At the shoulder of a robot arm this part connects the gear's output to the upper arm, clamps the inner ring of the output bearing, and gives a rotary seal its running surface. From the ring's front face as zero, the ring has a 70 mm bore; the gear's flange ends 2.5 mm behind it, with eight M5 threads on 49 mm and a 31 mm boss in its middle that stops 0.5 mm behind; an 80 mm seal runs from 1 to 6 mm in front; and the arm's web bears at 21.5 mm, with a recess 80 mm wide and 3 mm deep, eight M5 clearance holes on 70 mm and, at an angle midway between two of them, a 5 mm dowel on 44 mm. It turns at 90°/s with up to 210 N m of torque and as much again in tilt, cables pass through a 32 mm opening in the web, and one goes into each of 400 arms a year.

Seats, seal surface and pilots share one axis, so the hub is turned. It is 7075-T6 for its loaded threads, and hard anodised so that the seal's lip does not wear a groove.

The body is 80 mm across, less a sliding fit, and 21.5 mm long. One diameter thus serves the seal and the arm's recess. Behind, a 70 mm pilot enters the bearing by 2.2 mm and stops 0.3 mm short of the gear's flange. The eight M5 screws therefore always squeeze the ring. At 6 kN each, friction on it holds 8 × 6 × 0.15 × 37.5 = 270 N m, against 210.

Their heads are sunk 11 mm, out of the way of the arm's web. The arm's own screws enter threads 12 mm deep on 70 mm and hold about 250 N m. In tilt the worst of them sees 4 × 210 / (8 × 0.07) = 1.5 kN. A reamed hole 6 mm deep takes the dowel. The bore is 32 mm like the web's, with a 2 mm chamfer at its mouth.

CAD program (CadQuery, mm):

```python
"""Output hub L."""

import math
import cadquery as cq

RUNNING_GAP = 0.5
EDGE = 0.3
SLIDE_FIT = 0.04
PITCH = {5: 0.8}
CLEAR = {5: 5.5}
HEAD = {5: 8.5}  # ISO 4762
SPIGOT = 2.5  # length of the pilots
HUB_GAP = 0.3
RING_SCREWS = 8

bolt = 5
roller = (70, 100, 13)
clamp_rim = 6.5
hub_seal = (80, 92, 5)
hub_grip = 12
hub_bore = 32
hub_circles = (49, 70, 44)

clamp_top = clamp_rim - SPIGOT
hub_top = clamp_top + bolt + RUNNING_GAP + hub_grip
hub_screw_seat = hub_top - 2 * bolt - 1


def blind_drill(d, depth, core, run_out, point=140):
    """The shape of a blind hole with its mouth at the origin. It ends in the drill's point."""
    tip = -depth - run_out - core / math.tan(math.radians(point / 2))
    return (
        cq.Workplane("XZ")
        .polyline([(0, 0), (d / 2, 0), (d / 2, -depth), (core, -depth), (core, -depth - run_out), (0, tip)])
        .close()
        .revolve(360, (0, 0), (0, 1))
        .val()
    )


r, bore, pilot = hub_seal[0] / 2 - SLIDE_FIT / 2, hub_bore / 2, roller[0] / 2 - SLIDE_FIT / 2
foot = HUB_GAP - SPIGOT

hub = (
    cq.Workplane("XZ")
    .polyline([(bore, foot), (pilot, foot), (pilot, 0), (r, 0), (r, hub_top), (bore + 2, hub_top), (bore, hub_top - 2)])
    .close()
    .revolve(360, (0, 0), (0, 1))
    .faces("<Z").edges().chamfer(EDGE)
    .edges(cq.selectors.RadiusNthSelector(-1)).chamfer(EDGE)
)

# Hub screws
hub = (
    hub.faces(">Z").workplane(origin=(0, 0, 0))
    .polarArray(hub_circles[0] / 2, 180 / RING_SCREWS, 360, RING_SCREWS)
    .cboreHole(CLEAR[bolt], HEAD[bolt] + 0.5, hub_top - hub_screw_seat)
)

# Dowel
dowel = blind_drill(bolt, bolt + 1, bolt / 2 - 0.1, 0.7)
hub = hub.cut(cq.Workplane(obj=dowel).translate((hub_circles[2] / 2, 0, hub_top)))

# Link screws
thread = blind_drill(bolt, 2 * bolt + 2, bolt / 2 - PITCH[bolt] / 2, 2 * PITCH[bolt])
link_screws = (
    cq.Workplane("XY", origin=(0, 0, hub_top))
    .polarArray(hub_circles[1] / 2, 180 / RING_SCREWS, 360, RING_SCREWS)
    .eachpoint(lambda loc: thread.moved(loc), useLocalCoordinates=True)
)
for screw in link_screws.vals():
    hub = hub.cut(cq.Workplane(obj=screw))

result = hub
```
